Under a small drone's battery bay, a cover closes an opening in the hull's 0.8 mm floor and carries a camera that looks down. Measured from the cover's outer face (z = 0, up into the hull; y to the nose), the opening is 18.8 mm wide at its front edge y = 17.1, 17.8 at y = −11 and 15.8 at its rear edge y = −23.4, where a 1 mm wall stands with 1.6 mm screw slots at x = ±5.6, z = 2.4, reached from the tail. The camera, centred at y = −16.2, has a body 6.5 mm square and 2.4 deep and a lens 5 mm across and 2.6 long; cooling air for 1 W of electronics has to pass the cover, and 200,000 covers are made a year with at most one sliding core in the mould.

A flat ABS moulding 1.1 mm thick fills the opening with 0.1 mm of play. Two tabs, 1.8 mm wide, tuck over the hull's floor at the front, so only the rear needs screws.

There, two bosses hold 1.1 mm pilot holes, 3.5 mm deep, for 1.4 mm thread-forming screws. The holes run along the cover, across the mould's opening direction, and one slide forms both.

The lens is longer than the cover is thick. A round boss therefore stands 1.1 mm out below and leaves the lens 0.2 mm behind its rim. Inside, a square pocket with 0.1 mm of play locates the camera body for gluing.

Thirty slots of 3.7 × 0.9 mm give about 95 mm² for air. They stop just short of the camera's pocket.

The part in FreeCAD (millimetres):

```python
"""Belly cover."""

import math

import FreeCAD as App
import Part
from FreeCAD import Vector

PLAY = 0.1  # a side, between mouldings
PP_WALL = 0.8
ROOT_R = 0.3
CAMERA_W = 6.5
LENS_D = 5
LENS_L = 2.6
COVER_T = 1.1
COVER = [(9.3, 17), (8.8, -11), (7.8, -23.3)]
SLOT_L, SLOT_W, SLOT_PITCH, SLOT_COUNT, SLOT_MID = 3.7, 0.9, (2.9, 5.7), (6, 5), 1.7
EYE_Y, EYE_D, EYE_OUT = -16.2, 7, 1.1
TAB_X, TAB_W, TAB_L = 4.2, 1.8, 1.2
COVER_SCREW, COVER_BOSS = (5.6, COVER[-1][1] - 1, 2.4), 4.3  # driven from the tail
SCREW_PILOT = 1.1
BOSS_D = 3


def outline(points, place=lambda x, y: Vector(x, y, 0)):
    """A polygon; a third number rounds that corner."""
    corners = [place(*p[:2]) for p in points]
    ends, arcs = [], []
    for i, p in enumerate(points):
        corner = corners[i]
        if len(p) > 2:
            a = (corners[i - 1] - corner).normalize()
            b = (corners[(i + 1) % len(points)] - corner).normalize()
            half = a.getAngle(b) / 2
            start = corner + a * (p[2] / math.tan(half))
            end = corner + b * (p[2] / math.tan(half))
            middle = corner + (a + b).normalize() * (p[2] / math.sin(half) - p[2])
            ends.append((start, end))
            arcs.append(Part.Arc(start, middle, end).toShape())
        else:
            ends.append((corner, corner))
            arcs.append(None)
    edges = []
    for i, arc in enumerate(arcs):
        edges.append(Part.LineSegment(ends[i - 1][1], ends[i][0]).toShape())
        if arc:
            edges.append(arc)
    return Part.Face(Part.Wire(edges))


def whole(half):
    """The corners of a symmetric outline from those of its right half."""
    return [*half, *[(-p[0], *p[1:]) for p in reversed(half) if p[0]]]


def across(points, x0, x1):
    """A side profile (y, z), drawn from x0 to x1."""
    return outline(points, lambda y, z: Vector(x0, y, z)).extrude(Vector(x1 - x0, 0, 0))


def along(points, y0, y1):
    """A profile (x, z), drawn from y0 to y1."""
    return outline(points, lambda x, z: Vector(x, y0, z)).extrude(Vector(0, y1 - y0, 0))


def pair(*shapes):
    """Features of the right side together with their mirror images."""
    return [s for shape in shapes for s in (shape, shape.mirror(Vector(0, 0, 0), Vector(1, 0, 0)))]


def cover_outline():
    (x0, front), (x1, waist), (x2, end) = COVER
    return whole([(x0, front, 0.8), (x1, waist), (x2, end, 0.8)])


def cover_pilots():
    x, _, z = COVER_SCREW
    return pair(Part.makeCylinder(SCREW_PILOT / 2, COVER_BOSS - 0.8, Vector(x, COVER[-1][1], z), Vector(0, 1, 0)))


def cooling_slot():
    """A slot along y, centred on the origin."""
    r, y = SLOT_W / 2, (SLOT_L - SLOT_W) / 2
    wire = Part.Wire([
        Part.LineSegment(Vector(r, -y, 0), Vector(r, y, 0)).toShape(),
        Part.Arc(Vector(r, y, 0), Vector(0, y + r, 0), Vector(-r, y, 0)).toShape(),
        Part.LineSegment(Vector(-r, y, 0), Vector(-r, -y, 0)).toShape(),
        Part.Arc(Vector(-r, -y, 0), Vector(0, -y - r, 0), Vector(r, -y, 0)).toShape(),
    ])
    return Part.Face(wire).extrude(Vector(0, 0, COVER_T))


seat = LENS_L - EYE_OUT + 0.2
cover = outline(cover_outline()).extrude(Vector(0, 0, COVER_T))

# Lens boss outside, the camera's pocket inside
boss = Part.makeCone(EYE_D / 2, EYE_D / 2 - EYE_OUT * math.tan(math.radians(3)), EYE_OUT,
                     Vector(0, EYE_Y, 0), Vector(0, 0, -1))
w = (CAMERA_W + 2.5) / 2
pocket = outline(whole([(w, EYE_Y + w, 1.2), (w, EYE_Y - w, 1.2)]), lambda x, y: Vector(x, y, COVER_T))
pocket = pocket.extrude(Vector(0, 0, seat + 0.8 - COVER_T))
cover = cover.multiFuse([boss, pocket]).removeSplitter()

roots = []
for e in cover.Edges:
    c = e.CenterOfMass
    if min(abs(c.z), abs(c.z - COVER_T)) < 1e-4 and math.hypot(c.x, c.y - EYE_Y) < 6.5:
        roots.append(e)
cover = cover.makeFillet(ROOT_R, roots)

w = CAMERA_W + 2 * PLAY
cover = cover.cut(Part.makeBox(w, w, 3, Vector(-w / 2, EYE_Y - w / 2, seat)))
cover = cover.cut(Part.makeCylinder(LENS_D / 2 + PLAY, 10, Vector(0, EYE_Y, seat - 5)))

# Cooling slots
slot = cooling_slot()
slots = [
    slot.translated(Vector((i - (SLOT_COUNT[0] - 1) / 2) * SLOT_PITCH[0],
                           SLOT_MID + (j - (SLOT_COUNT[1] - 1) / 2) * SLOT_PITCH[1], 0))
    for i in range(SLOT_COUNT[0])
    for j in range(SLOT_COUNT[1])
]
cover = cover.cut(slots).removeSplitter()

# Two tabs that tuck over the hull's floor, two bosses for the screws at the rear
front, over = COVER[0][1], PP_WALL + 0.2
tab = [(front - 1.3, 0.5), (front, 0.5), (front, over), (front + TAB_L - 0.3, over), (front + TAB_L, over + 0.25),
       (front + TAB_L, over + COVER_T), (front - 0.5, over + COVER_T), (front - 1.3, over + 0.3)]
cover = cover.multiFuse(pair(across(tab, TAB_X - TAB_W / 2, TAB_X + TAB_W / 2))).removeSplitter()
(x, _, z), end, r = COVER_SCREW, COVER[-1][1], BOSS_D / 2
screw_boss = along([(x - r, COVER_T), (x + r, COVER_T), (x + r - 0.05, z + r + 0.1, 0.8),
                    (x - r + 0.05, z + r + 0.1, 0.8)], end, end + COVER_BOSS)
cover = cover.multiFuse(pair(screw_boss)).removeSplitter()
cover = cover.cut(cover_pilots()).removeSplitter()

result = cover
Part.show(result)
```
